This is the core on which a motor-driven reel winds an umbilical. The umbilical is 60 mm thick and 50 m long, and its hoses may not bend below a radius of 120 mm.

Two flanges of 730 mm diameter are welded to the core's ends, with their inner faces 720 mm apart. One flange has hose holes with rubber rims that reach 145 mm from the axis, and all of them must open into the core. The umbilical's inner end has to get from the outside into the core, midway between the flanges, with its hoses side by side.

Three layers are the most that the level wind lays neatly. The reel's drive gives 800 N m at its peak. It stands under a roof, in damp air. Sixty reels a year.

Three things set the diameter. The hoses allow 240 mm. Three layers of twelve turns on 240 mm hold only 47 m, though, while 300 mm holds 54 m. The rubber rims reach 145 mm from the axis, and a 300 mm drum with a 3.04 mm wall has an inner radius of 147. So it is 300 mm.

I laser-cut the blank from S235 sheet, roll it and weld its seam. Tube of this size would be thicker and heavier than winding a hose requires. The rolled edges stop about 1 mm apart, which leaves a gap for the weld.

The umbilical enters through a slot in the middle of the length, 130 mm long and about 83 mm wide. Side by side, two hoses of 28 mm, two of 20 mm and a 12 mm cable take 108 mm of its length. The slot lies opposite the seam, which keeps the opening away from the weld.

Bare edges of 3 mm sheet with square corners would chafe through the hoses that bear on them. So the slot's corners have a radius of 20 mm, round which a rubber edge strip for 3 mm sheet can lie, and after painting I fit that strip all round. At 3 mm a side it leaves about 124 by 77 mm.

The hoses can't bend into the slot. They come round the core, and a 28 mm hose that turns in at a radius of 120 mm needs an opening about 210 mm long in that direction, where the slot leaves 77 mm. So I ask the umbilical's designer to part it ahead of the slot, and to end each hose there in a steel elbow that leads through the slot to a second hose in the core. With ferrules of 31 and 21 mm, the four elbows and the cable take 116 of the 124 mm. Until the umbilical has these elbows, it can't be fitted to the drum.

The drum is painted together with its flanges.

The part in build123d (millimetres):

```python
"""Reel drum."""

from functools import cache
from math import cos, radians, sin, tan
from build123d import *

def both(half):
    return -half, half


def polar(r, angle, about=(0, 0)):
    return about[0] + r * cos(radians(angle)), about[1] + r * sin(radians(angle))


T3 = 3.04
REEL_X = (-300, 420)
REEL_CORE = 300
REEL_SEAM, REEL_SLOT = 0.2, (16, 130, 20)  # half angles of seam and slot, and the slot's length and corner radius; elbows lead the umbilical's hoses through it into the core, and a rubber strip covers its edge


def outline(corners):
    """A face through corners (x, y), rounded where a radius follows."""
    if sum(a[0] * b[1] - a[1] * b[0] for a, b in zip(corners, [*corners[1:], corners[0]])) < 0:
        corners = corners[::-1]
    points, runs = [Vector(*c[:2]) for c in corners], []
    for k, corner in enumerate(corners):
        p = points[k]
        a, b = (points[k - 1] - p).normalized(), (points[(k + 1) % len(points)] - p).normalized()
        r, half = corner[2] if len(corner) > 2 else 0, radians(a.get_angle(b)) / 2
        runs.append((p + a * (r / tan(half)), p + (a + b).normalized() * (r / sin(half) - r), p + b * (r / tan(half))) if r else (p,))
    edges = []
    for run, following in zip(runs, runs[1:] + runs[:1]):
        if len(run) == 3:
            edges.append(Edge.make_three_point_arc(*run))
        if (following[0] - run[-1]).length > 1e-6:
            edges.append(Edge.make_line(run[-1], following[0]))
    return Face(Wire(edges))


def holes(d, spots):
    with Locations(*spots):
        Circle(d / 2, mode=Mode.SUBTRACT)


REEL_W = REEL_X[1] - REEL_X[0]


@cache
def make_reel_drum():
    turn, length, corner = REEL_SLOT
    half, (low, high) = REEL_CORE / 2 * sin(radians(turn)), both(length / 2)
    slot = Plane.YZ * outline([(-half, low, corner), (half, low, corner), (half, high, corner), (-half, high, corner)])
    with BuildPart() as part:
        with BuildSketch():
            Circle(REEL_CORE / 2)
            holes(REEL_CORE - 2 * T3, [(0, 0)])
            add(outline([(0, 0), polar(200, -REEL_SEAM), polar(200, REEL_SEAM)]), mode=Mode.SUBTRACT)
        extrude(amount=REEL_W)
        add(Solid.extrude(Pos(0, 0, REEL_W / 2) * slot, Vector(-REEL_CORE, 0, 0)), mode=Mode.SUBTRACT)
    return part.part


result = make_reel_drum()
```
